Background: a survey drone carries a 4 kg battery in its nose. The tray is the floor on which the pack stands.

Requirements, with y measured aft from the front frame and x from the middle:
- Fill the 254 mm between two frames, and be bonded to both.
- Rest on two upright rails, x 35 to 38 on each side, y 22 to 223.
- Carry the pack, 130 wide and 195 long, centred at y 122.5, at 3.8 g: 149 N.
- Give a flat bonding face to two end stops, 68 wide and 18 long, whose inner faces are at y 24.5 and 220.5.
- Let two straps, 20 wide and 1.5 thick, pass down the pack's sides and under the tray at y 69 and 164.
- Stay inside the fuselage: half width 72 at y 0, 82 at y 49, 92 from y 189 on.
- Weigh little. 120 are needed a year.

A flat floor with slots suits laser-cut plywood, which is light, stiff and bonds well; 3 mm is enough. The outline widens from 104 mm at the front to 152 under the pack, and narrows to 110 at the rear, inside the fuselage all the way.

Two windows of 48 x 76 mm save weight between the rails. Across the middle they leave 43 mm of wood under the pack. About 80 N act between the rails, 70 mm apart, which gives 80 x 70 / 8 = 700 N mm. Over 43 x 3² / 6 = 64.5 mm³ that is 11 MPa, modest for plywood. The windows stop short of both end stops, which therefore bond to solid wood.

Four strap slots, 3.5 x 22 mm, are centred 66 mm from the middle. The straps run straight down the pack's sides there and pull it onto the tray without slack.

CAD program (CadQuery, mm):

```python
"""Battery tray. Y runs aft from the drone's nose: the front frame, y 0 in the brief, is at 166."""

import cadquery as cq

PLY = 3
BAY_FRONT = 422
NOSE_FRAME = (164, 186)
WEB = 2
BATTERY = (130, 195, 72)
STRAP_Y = (235, 330)
STRAP_W = 20

front, rear = NOSE_FRAME[0] + WEB, BAY_FRONT - WEB
side = [(52, front), (76, 215), (76, 355), (55, rear)]

windows = (
    cq.Workplane("XY")
    .pushPoints([(0, 240), (0, 335)])
    .rect(48, 76)
    .extrude(PLY)
    .edges("|Z")
    .fillet(12)
)

tray = (
    cq.Workplane("XY")
    .polyline(side + [(-x, y) for x, y in reversed(side)])
    .close()
    .pushPoints([(x * (BATTERY[0] / 2 + 1), y) for x in (1, -1) for y in STRAP_Y])
    .rect(3.5, STRAP_W + 2)
    .extrude(PLY)
    .cut(windows)
)

result = tray
```
